The last shaft in a painting robot's wrist drive takes torque from a mitre gear to the wave generator of a strain-wave reducer.

All positions run along the shaft from the point where the mitre gears' axes cross:
- Mitre gear: bore 7.99, key 2 x 2 x 8, back at 21.5; a 0.5 shim lies behind it.
- Two ball bearings, 8 x 16 x 5, at 22–27 and 32.5–37.5.
- Wave generator: bore 8, from 41 to 52, key 2 x 2 x 8, drawn on by an M3 screw from the far end.
- The crossing gear needs everything nearer than 10 kept free.
- Torque 1.0 N m rated, 2.2 N m peak; 5000 rpm.
- Greased and closed in; 200 a year.

A short stepped shaft at 5000 rpm needs true journals, so it is turned from tempered 42CrMo4, given its key seats by milling, and ground.

It runs from 10.5 to 52, 41.5 mm long. The journals are 8.005 mm, a light press for the bearings and a firmer one for the gear's 7.99 bore. A Ø10 collar from 27 to 32.5 parts the two inner rings. Beyond the second bearing the shaft drops to 7.98, so the wave generator slides on and its key and M3 screw hold it.

The weakest section is at the outer key, where the M3 thread runs up the middle. Taking only the 5.6 mm core outside a 3 mm hole, 2.2 N m gives about 70 MPa in shear, far below what this steel bears.

CAD program (CadQuery, mm):

```python
"""Nose shaft."""

import cadquery as cq

WRIST_ELBOWS = {"First": (61, 44, 77, 82), "Second": (50, 38, 43, 59), "Third": (39.5, 24.5, 48.5, 40)}
MITRE_BACK = 22
SPINDLE_D = 8
FIT = 0.02
SPINDLE_SEAT = 0.005
PITCH = {3: 0.5, 4: 0.7, 5: 0.8, 6: 1, 8: 1.25, 10: 1.5, 12: 1.75, 20: 1.5, 32: 1.5}
TAP_DRILL = {3: 2.5, 4: 3.3, 5: 4.2, 6: 5, 8: 6.8, 10: 8.5, 12: 10.2, 20: 18.5, 32: 30.5}


def turned(profile):
    """Revolves a profile of (diameter, z) about the z axis."""
    return cq.Workplane("XZ").polyline([(d / 2, z) for d, z in profile]).close().revolve(360, (0, 0), (0, 1))


def tapped(end, size, depth):
    """The tool for a blind tapped hole that goes down the z axis from that height."""
    d = TAP_DRILL[size]
    bottom = end - depth - 3 * PITCH[size]
    return turned([(0, end), (size, end), (size, end - depth), (d, end - depth), (d, bottom), (0, bottom - 0.18 * d)])


KEY_DEPTH = {2: (1.2, 1), 3: (1.8, 1.4), 5: (3, 2.3), 6: (3.5, 2.8), 8: (4, 3.3)}  # DIN 6885: in the shaft, in the hub

SPINDLE, SHOULDER_D, MITRE_TOE = SPINDLE_D + SPINDLE_SEAT, 10, 10.5
KEY_WIDTH, KEY_LENGTH = 2, 8
SPINDLE_KEY_Z = 16.5
WAVE_KEY_Z = 46
CUP_SEAT = WRIST_ELBOWS["Third"][3]
NOSE_SHAFT_END = 52
NOSE_BEARINGS = (MITRE_BACK, CUP_SEAT - 7.5)
NOSE_FACE = NOSE_BEARINGS[1] + 5
NOSE_SHAFT = [
    (0, MITRE_TOE),
    (SPINDLE, MITRE_TOE),
    (SPINDLE, MITRE_BACK + 5),
    (SHOULDER_D, MITRE_BACK + 5),
    (SHOULDER_D, NOSE_BEARINGS[1]),
    (SPINDLE, NOSE_BEARINGS[1]),
    (SPINDLE, NOSE_FACE + 1),
    (SPINDLE_D - FIT, NOSE_FACE + 2),
    (SPINDLE_D - FIT, NOSE_SHAFT_END),
    (0, NOSE_SHAFT_END),
]

# the shaft, with the edges of its ends and its shoulder chamfered
piece = (
    turned(NOSE_SHAFT)
    .edges("%CIRCLE").edges(cq.selectors.RadiusNthSelector(-1)).chamfer(0.3)
    .faces("<Z or >Z").edges("%CIRCLE").chamfer(0.3)
)

# round-ended keyways on the +x side
keyways = (
    cq.Workplane("YZ", origin=(SPINDLE_D / 2 - KEY_DEPTH[KEY_WIDTH][0], 0, 0))
    .pushPoints([(0, SPINDLE_KEY_Z), (0, WAVE_KEY_Z)])
    .slot2D(KEY_LENGTH, KEY_WIDTH, 90)
    .extrude(KEY_WIDTH)
)

result = piece.cut(keyways).cut(tapped(NOSE_SHAFT_END, 3, 7))
```
